This part stands between a robot arm's first joint and its mounting plate, and lets the arm's cable in.

- Datum: the centre of the sole; heights go up from it.
- Below: four M6 threads on a 110 mm circle at 45°, and two 5 mm dowels on the same circle at 90° and 270°, standing 6 mm proud.
- Above: the joint's housing, 90 mm across, turns just over a seam at 75 mm. The joint's hub has a 39.96 mm pilot with its face at 79.15 mm, eight M4 threads on 31 mm, the first at 0°, and three 4 mm dowels on 33 mm at 22.5°, 157.5° and 247.5°. The bearing's inner ring, 40 mm bore, must be pressed at 81.5 mm.
- A seal sleeve of 47.92 mm bore, 6.3 mm long, is pressed on above the seam.
- An 8 mm cable enters sideways through an M16 gland. Its plugs stay inside; wires go up the centre through an 18 mm rubber insert.
- Loads: 107 N m tilting, 59 N m twisting.
- Dust and splashes. 300 a year.

Everything here is round about one axis except the screw pockets and the cable entry. I turn the foot from 6061 and mill the rest, which needs no pattern or mould for 300 pieces.

A 128 mm flange covers the 110 mm screw circle, and the body narrows to 90 mm to meet the joint. The inside is bored out to 84 mm at the sole and 72 mm under the roof, which gives the plugs their room. It also lets a key reach the hub screws from below.

The roof is 7 mm thick. Above it a 48 mm boss carries the seal sleeve, centres the hub in a 40 mm recess and presses on the bearing's inner ring with its rim.

Each M6 screw stands in a pocket that flares toward the outside, on a 10 mm seat, with 4 mm of wall left behind it. The gland needs a square face on a sloping side, so I spotface 24 mm there, where the wall is about 11 mm thick and gives a good thread.

The model, in build123d:

```python
"""Foot. z = 0 at the seam under the joint; the sole, the brief's datum, is at z = -75."""

import math
from dataclasses import dataclass
from build123d import *

CUT = Mode.SUBTRACT
PITCH = {2: 0.4, 2.5: 0.45, 3: 0.5, 4: 0.7, 5: 0.8, 6: 1, 8: 1.25, 10: 1.5, 12: 1.75, 16: 1.5, 20: 1.5}
CLEAR = {2: 2.2, 2.5: 2.9, 3: 3.4, 4: 4.5, 5: 5.5, 6: 6.6, 8: 9, 10: 11, 12: 13}
POINT = 140


def polar(radius, angle):
    return (radius * math.cos(math.radians(angle)), radius * math.sin(math.radians(angle)))


def circle_of(pcd, count, start=0):
    return [polar(pcd / 2, start + k * 360 / count) for k in range(count)]


def turn(angle):
    return Rot(0, 0, angle)


def facing(point, way):
    """A place at point whose z runs along way."""
    return Plane(point, x_dir=(0, 1, 0) if abs(way[0]) > 0.999 else (1, 0, 0) if way[0] == 0 else (0, 0, 1), z_dir=way).location


@dataclass
class Holes:
    """Like holes: their mouths, the way out of the metal, diameter and depth at full diameter."""
    mouths: list
    out: tuple
    d: float
    depth: float
    through: bool = False
    tap: float = 0  # length of thread
    ream: bool = False
    counterbore: tuple = None  # diameter, depth
    countersink: float = 0
    point: float = POINT
    fine: float = 0  # pitch, where it isn't the usual one

    @property
    def pitch(self):
        return self.fine or PITCH[self.d]

    @property
    def drill(self):
        return self.d - self.pitch if self.tap else self.d

    def seats(self, above=0):
        """Where a screw's head bears: in the counterbore, or so far above the mouth."""
        return [facing(m, self.out) * Pos(0, 0, above - (self.counterbore[1] if self.counterbore else 0)) for m in self.mouths]

    def threads(self):
        return [{"male": False, "d": self.d, "pitch": PITCH[self.d], "from": list(m), "to": list(Vector(m) - Vector(self.out) * self.tap)} for m in self.mouths]


def from_top(z, spots, d, depth, **kind):
    return Holes([(x, y, z) for x, y in spots], (0, 0, 1), d, depth, **kind)


def from_below(z, spots, d, depth, **kind):
    return Holes([(x, y, z) for x, y in spots], (0, 0, -1), d, depth, **kind)


def drill(*patterns):
    """Cuts hole patterns into the piece that is being built."""
    for h in patterns:
        r = h.drill / 2
        side = [(h.d / 2, 0)]
        if h.counterbore:
            side = [(h.counterbore[0] / 2, 0), (h.counterbore[0] / 2, -h.counterbore[1]), (h.d / 2, -h.counterbore[1])]
        if h.countersink:
            side = [(h.countersink / 2 + 0.5, 0.5), (h.d / 2, (h.d - h.countersink) / 2)]
        if h.through:
            side += [(h.d / 2, -h.depth), (0, -h.depth)]
        else:
            side += [(h.d / 2, -h.tap), (r, -h.tap)] * bool(h.tap) + [(r, -h.depth), (0, -h.depth - r / math.tan(math.radians(h.point / 2)))]
        tool = Solid.revolve(Face(Wire.make_polygon([(x, 0, z) for x, z in [(0, side[0][1]), *side]])), 360, Axis.Z)
        add([tool.moved(facing(m, h.out)) for m in h.mouths], mode=CUT)


def broken(profile):
    """(radius, z) corners of a turned profile that is given as (diameter, z) or (diameter, z, chamfer)."""
    points, out = [Vector(p[0] / 2, p[1]) for p in profile], []
    for k, p in enumerate(profile):
        here = points[k]
        near = (points[k - 1], points[(k + 1) % len(points)])
        out += [here + (n - here).normalized() * p[2] for n in near] if len(p) > 2 else [here]
    return [(p.X, p.Y) for p in out]


def section(profile):
    """The half section of a turned piece, to be revolved about Z."""
    return Face(Wire.make_polygon([(r, 0, z) for r, z in broken(profile)]))


def outline(points, plane=Plane.XY, radius=0):
    """A flat outline whose normal is its plane's; a corner (u, v, r) has a radius of its own."""
    if sum(a[0] * b[1] - a[1] * b[0] for a, b in zip(points, [*points[1:], points[0]])) < 0:
        points = points[::-1]
    face = Face(Wire.make_polygon([p[:2] for p in points]))
    for p in points:
        if r := p[2] if len(p) > 2 else radius:
            face = face.fillet_2d(r, [face.vertices().sort_by_distance((*p[:2], 0))[0]])
    return plane * face


def boss(points, way, d, length, mode=Mode.ADD):
    add([Solid.make_cylinder(d / 2, length, Plane(p, z_dir=way)) for p in points], mode=mode)


CAP_HEAD = {2: (3.8, 1.5), 2.5: (4.5, 2), 3: (5.5, 2.5), 4: (7, 3), 5: (8.5, 4), 6: (10, 5)}  # ISO 4762: head, key
GLAND_M = 16


@dataclass
class JointSize:
    name: str
    d: float  # housing
    length: float  # seam to cap face
    rise: float  # seam to the branch's axis
    reach: float  # axis to the branch's face
    room: float  # cored room in the branch
    cable_hole: float
    roller: tuple  # crossed roller bearing: bore, rollers' circle, outside
    hub_pcd: float
    hub_m: float
    hub_screw: tuple  # length, and its head's seat below the seam
    bolts: int  # in the hub, and in the flexspline's boss
    dowel: tuple  # diameter, length
    case_bolts: int
    tube: tuple  # output tube: bore, outside
    gear: int  # strain wave size
    cup: tuple  # flexspline: boss diameter, boss height, bolt circle, free length
    spline: tuple  # circular spline: outside, width, bolt circle, screws
    spigot: tuple  # of the circular spline: diameter, length
    ball: tuple  # rotor bearings: bore, outside, width
    tail: tuple  # encoder bearing, on the output tube's end: bore, outside, width
    motor: tuple  # stator outside, stator bore, rotor bore, stack, end winding
    brake: tuple  # outside, length

    def __post_init__(self):
        self.bore = self.d - 2 * WALL
        self.branch_d = self.d - 2 * SEAM_EDGE
        self.boss_d = self.roller[0] + 8  # bears on the inner ring
        self.sleeve_d = self.boss_d + 2  # the oil seal runs on this
        self.seal_d = self.sleeve_d + 10
        self.flex_bore = self.tail[0] + self.tail[0] / 5
        self.teeth_d = self.gear * 2.54
        self.cup_d = self.motor[0] + 5
        self.cup_pcd = max(self.cup_d + 5.5, self.spline[0] + 4.5)
        self.register_d = self.cup_pcd - 5.5
        self.shield_d = self.bore - 2
        self.cam_bore = self.ball[0] - 1
        self.stub_d = self.ball[0] - 1.2  # the rotor shaft's end, for the encoder hub
        self.z_rim = self.length - CAP_T
        self.z_spline = Z_HUB + self.cup[3]
        self.z_gear = self.z_spline + self.spline[1]
        self.z_front = self.z_gear + 1.5
        self.z_flange = self.z_gear + 2
        self.z_register = self.z_flange + REGISTER
        self.z_stack = self.z_register + 0.5 + self.motor[4]
        self.z_stack_end = self.z_stack + self.motor[3]
        self.z_wound = self.z_stack_end + self.motor[4]
        self.z_rear = self.z_wound - 1
        self.z_spring = self.z_rear + self.ball[2]
        self.z_back = self.z_spring + SPRING_H + 1
        self.z_stub = self.z_back + BRAKE_HUB + BRAKE_FLOAT
        self.z_brake = self.z_back + self.brake[1]
        self.z_tail = self.z_brake + RING_TOP - MOTOR_RING[2] - 0.5 - self.tail[2]
        self.z_board = self.z_brake + READER_H
        self.branch = Pos(self.reach, 0, self.rise) * Rot(0, 90, 0)  # the branch's face


WALL = 4
SEAM_EDGE = 1
CAP_T = 3.5
Z_PILOT = 4
Z_ROLLER = 6.5
Z_HUB = 19
DOWEL_FIT = 0.03
DOWEL_IN_HUB = 4
BRAKE_HUB = 3.5
BRAKE_FLOAT = 0.1
SPRING_H = 1.5
REGISTER = 3
RING_TOP = 4.5
READER_H = 10.3
MOTOR_RING = (25, 31, 2)
LARGE = JointSize("Large", d=90, length=120, rise=65, reach=50, room=80, cable_hole=18, roller=(40, 52, 65), hub_pcd=31, hub_m=4, hub_screw=(16, 4), bolts=8, dowel=(4, 10), case_bolts=12, tube=(13, 16), gear=20,
                  cup=(32, 4, 24, 21), spline=(70, 7.5, 62, 12), spigot=(54, 3), ball=(20, 32, 7), tail=(15, 21, 4), motor=(60, 43, 33, 16, 4.5), brake=(50, 11))


def hub_spots(s):
    return circle_of(s.hub_pcd, s.bolts)


def dowel_spots(s):
    """Three dowels back the screws' grip in a crash; they are unevenly spaced, so the hub goes on one way only."""
    between = circle_of(s.hub_pcd + 2, s.bolts, 180 / s.bolts)
    return [between[k] for k in (0, 3, 5)]


def mount_profile(s):
    """The boss on which the joint's hub is screwed, from its root to the floor of its recess."""
    return [(s.boss_d, 0), (s.boss_d, Z_ROLLER, 0.5), (s.roller[0], Z_ROLLER, 0.3), (s.roller[0], Z_PILOT)]


def mount_holes(s, wall):
    return [from_top(Z_PILOT, hub_spots(s), s.hub_m, Z_PILOT + wall, through=True, tap=Z_PILOT + wall), from_top(Z_PILOT, dowel_spots(s), s.dowel[0], s.dowel[1] - DOWEL_IN_HUB + 1, ream=True)]


def output_holes(s, wall):
    """Screw and dowel holes for the joint's hub; the screws go in from below."""
    return [from_below(-wall, hub_spots(s), CLEAR[s.hub_m], Z_PILOT + wall, through=True, counterbore=(CAP_HEAD[s.hub_m][0] + 0.5, wall - s.hub_screw[1])), mount_holes(s, wall)[1]]


SHOULDER_H = 140
FOOT_D, FOOT_H, FOOT_PCD, FOOT_RIM, FOOT_NECK, FOOT_POCKET = 128, SHOULDER_H - LARGE.rise, 110, 12, 11, 18
FOOT_ROOF, FOOT_SEAT, FOOT_WALL = 7, 10, 4  # the wall is that behind the screws' pockets
FOOT_ROOM = FOOT_PCD - FOOT_POCKET - 2 * FOOT_WALL
FOOT_BOLTS, FOOT_DOWELS = circle_of(FOOT_PCD, 4, 45), circle_of(FOOT_PCD, 2, 90)
FOOT_GLAND = Holes([(-51, 0, -43)], (-1, 0, 0), GLAND_M, 13, through=True, tap=13)
FOOT_SPOTFACE = 24
POCKET_BACK = (FOOT_PCD - FOOT_POCKET) / 2
POCKET_PLAN = [(POCKET_BACK, 11, 7.5), (POCKET_BACK, -11, 7.5), (FOOT_D / 2 + 16, -22), (FOOT_D / 2 + 16, 22)]  # it flares toward the rim
FOOT_PROFILE = [(FOOT_ROOM, -FOOT_H, 0.5), (FOOT_D, -FOOT_H, 0.5), (FOOT_D, FOOT_RIM - FOOT_H), (LARGE.d, -FOOT_NECK), (LARGE.d, 0, 0.5), *mount_profile(LARGE), (LARGE.cable_hole, Z_PILOT),
                (LARGE.cable_hole, -FOOT_ROOF), (72, -FOOT_ROOF), (FOOT_ROOM, -60)]
FOOT_HOLES = [*output_holes(LARGE, FOOT_ROOF), from_below(-FOOT_H, FOOT_BOLTS, CLEAR[6], FOOT_SEAT, through=True), from_below(-FOOT_H, FOOT_DOWELS, 5 + DOWEL_FIT, 7, ream=True)]

with BuildPart() as foot:
    revolve(section(FOOT_PROFILE), Axis.Z)
    for angle in range(45, 360, 90):
        extrude(turn(angle) * outline(POCKET_PLAN, Plane.XY.offset(FOOT_SEAT - FOOT_H)), FOOT_H, mode=CUT)
    boss(FOOT_GLAND.mouths, FOOT_GLAND.out, FOOT_SPOTFACE, 20, CUT)
    drill(*FOOT_HOLES, FOOT_GLAND)

result = foot.part
```
